A swivelling X-ray stand has a low floor beam, and this is one of its two upright side walls; 160 are needed a year. Measured back from the pivot and up from the floor, it is welded to a 40 mm deck plate (0 to 600 back, 59 to 99 up), a shelf (690 to 926 back, 49 to 59 up), a bottom plate (930 to 1,595 back, 33 to 41 up) and a top plate whose underside is 135 up, from 690 to 1,595 back. The deck's round part begins 192 back. A chain, its link plates up to 39.3 high and its pin ends to about 41, crosses underneath between 310 and 440 back. A cover lies above, its inside 99 up as far as 320 back, then rising. Cover posts with M6 threads stand at 760, 1,300 and 1,540 back, 80 up. Each wall carries about 1.25 kN m of bending at 560 back, where the deck is mostly cut away.

The wall has to be deep where it carries the beam alone and shallow where chain and cover close in. A flat profile does both, so it is laser-cut from 15 mm S235.

The tail is 110 mm deep, from 25 to 135 above the floor. Between 560 and 520 mm from the pivot the underside rises to 45, which leaves 5.7 mm over the chain's link plates and about 4 mm over its pin ends. The nose top lies at 95, under the cover. The nose is only 50 mm deep, because the deck between the walls carries most of the bending there. It stops 200 mm from the pivot, 8 mm short of the deck's round part.

At 560 mm back the wall is about 93 mm deep: 1.25 kN m / (15 x 93² / 6) = 58 MPa. Further forward it is shallower, but the deck shares the load: under 100 MPa. The three M6 threads sit at mid-depth of the tail, where bending stress is lowest. They are drilled in a jig after welding.

CAD program (CadQuery, mm):

```python
"""Base side."""

import cadquery as cq

BASE_POSTS = [(-760, 80), (-1300, 80)]
REAR_LOW_POST = [(-1540, 80)]
BIG_RING_WIDTH = 40
SKIM = 1
REGISTER = 3
PILOT_FLANGE_T = 3
FLOOR_T = 20
SWIVEL_RING_Z = FLOOR_T - REGISTER
DECK_Z = SWIVEL_RING_Z + BIG_RING_WIDTH + PILOT_FLANGE_T - SKIM
DECK_T = 40
BASE_T = 15
BASE_BACK = -1595
BASE_Z = (25, 135)

nose, deck_top = -200, DECK_Z + DECK_T - 4
side = [
    (BASE_BACK, BASE_Z[0]),
    (-560, BASE_Z[0]),
    (-520, DECK_Z - 14),
    (nose, DECK_Z - 14),
    (nose, deck_top),
    (-480, deck_top),
    (-620, BASE_Z[1]),
    (BASE_BACK, BASE_Z[1]),
]

plate = (
    cq.Workplane("XZ")
    .polyline(side)
    .close()
    .extrude(BASE_T / 2, both=True)
    .edges(cq.selectors.NearestToPointSelector((-520, 0, DECK_Z - 14)))
    .fillet(30)
    .edges(cq.selectors.NearestToPointSelector((-480, 0, deck_top)))
    .fillet(200)
    .edges(cq.selectors.NearestToPointSelector((-620, 0, BASE_Z[1])))
    .fillet(60)
)

post_holes = (
    cq.Workplane("XZ")
    .pushPoints(BASE_POSTS + REAR_LOW_POST)
    .circle(6 / 2)
    .extrude(BASE_T, both=True)
)

result = plate.cut(post_holes)
```
